Glass syringes lie flat in this insert while a gripper takes them out and puts them back. It must hold at least 50. Two per machine, 24 a year.

The barrel is 8.15 mm across; the flange is 13.8 mm across and 1.9 mm thick. Allow 130 mm of length for each syringe with its shield and plunger rod. The gripper comes from above. Its fingers are 10 mm wide along the barrel, centred 15.55 mm from the flange's near face. They reach 6 mm below the barrel's axis and, when open, 14.5 mm to either side of it.

The insert lies on a carrier of 338 × 560 mm. From the carrier's centre, four M5 screws come up at (±135.8, ±262) and stand 10 mm proud of it. The flange must be found again within 1 mm along the barrel. Glass must not be scratched, and the insert gets wet.

Acetal is soft against glass, takes up little water and mills cleanly, so the insert is one plate of 330 × 550 × 30 mm.

Fifteen V grooves of 60° run lengthwise. A V centres the barrel without a fit, and at 14 mm deep it keeps the barrel 1.8 mm below the top. The pitch is 21 mm: an open finger reaches 14.5 mm and the next barrel starts at 16.9.

Sixteen cross grooves let the fingers in. Their floor is 11 mm wide for 10 mm fingers and lies 2 mm below the tips. The same 60° cutter makes their flanks.

Between them stand teeth every 33 mm. Every fourth has a slot for the flanges, so rows are 132 mm apart and four rows hold 60 syringes. The slot is 2.5 mm wide, which leaves 0.6 mm of play, and opens to 4.8 mm as a lead-in. At 13 mm deep it clears the flange by 0.25 mm, so the barrel still lies in its V. Four M5 threads, 13 mm deep, take the screws from below.

The part in CadQuery (millimetres):

```python
"""Nest. Syringes lie in the long grooves; the cross grooves let the fingers in, and a slot across every fourth tooth places the flanges."""

import math
import cadquery as cq

TRAY = (338, 560, 15)
TRAY_PLAY = 0.2
TRAY_RAIL = (15, 685, 15)
RUNNER, RUNNER_SCREW = (36, 550), 262
NEST, NEST_GROOVES, NEST_DEEP = (330, 550, 30), ((15, 21, 0), (16, 33, 11)), 14  # count, pitch and floor, across and along
FLANGE_SLOT = (2.5, 13, 4.8)
FLANGE_TEETH = (-6, -2, 2, 6)
PITCH = {3: 0.5, 4: 0.7, 5: 0.8, 6: 1, 8: 1.25, 12: 1.75}
tan = lambda a: math.tan(math.radians(a))


def tapped(m, deep):
    """A blind thread, up from z = 0, and the tap drill's hole beyond it."""
    core, end = (m - PITCH[m]) / 2, deep + 2 * PITCH[m]
    return (
        cq.Workplane("XZ")
        .polyline([(0, 0), (m / 2, 0), (m / 2, deep), (core, deep), (core, end), (0, end + core / tan(59))])
        .close()
        .revolve(360, (0, 0, 0), (0, 1, 0))
    )


RUNNER_X = TRAY[0] / 2 - TRAY_RAIL[0] - TRAY_PLAY - RUNNER[0] / 2
TRAY_SCREWS = [(x, y) for x in (-RUNNER_X, RUNNER_X) for y in (-RUNNER_SCREW, RUNNER_SCREW)]


def grooves(count, pitch):
    return [(k - (count - 1) / 2) * pitch for k in range(count)]


def flange_slots():
    return [k * NEST_GROOVES[1][1] for k in FLANGE_TEETH]


h, flank, (slot, deep, mouth) = NEST[2], NEST_DEEP * tan(30), FLANGE_SLOT
lead = (mouth - slot) / 2 / tan(30)


def grooved(plane, size, other, rows):
    """A block of the nest's height, grooved along the plane's normal."""
    count, pitch, floor = rows
    half = floor / 2
    teeth = []
    for x in grooves(count, pitch):
        bottom = [(x - half, h - NEST_DEEP), (x + half, h - NEST_DEEP)] if floor else [(x, h - NEST_DEEP)]
        teeth += [(x - half - flank, h), *bottom, (x + half + flank, h)]
    return (
        cq.Workplane(plane)
        .workplane(offset=-other / 2)
        .polyline([(-size / 2, 0), (-size / 2, h), *teeth, (size / 2, h), (size / 2, 0)])
        .close()
        .extrude(other)
    )


part = grooved("XZ", NEST[0], NEST[1], NEST_GROOVES[0]).intersect(
    grooved("YZ", NEST[1], NEST[0], NEST_GROOVES[1]), clean=True
)

side = [(mouth / 2, h), (slot / 2, h - lead), (slot / 2, h - deep)]
flange_slot = (
    cq.Workplane("YZ")
    .workplane(offset=-NEST[0] / 2)
    .polyline(side + [(-u, z) for u, z in side[::-1]])
    .close()
    .extrude(NEST[0])
)
for y in flange_slots():
    part = part.cut(flange_slot.translate((0, y, 0)))

screw = tapped(5, 13)
for x, y in TRAY_SCREWS:
    part = part.cut(screw.translate((x, y, 0)))

result = part
```
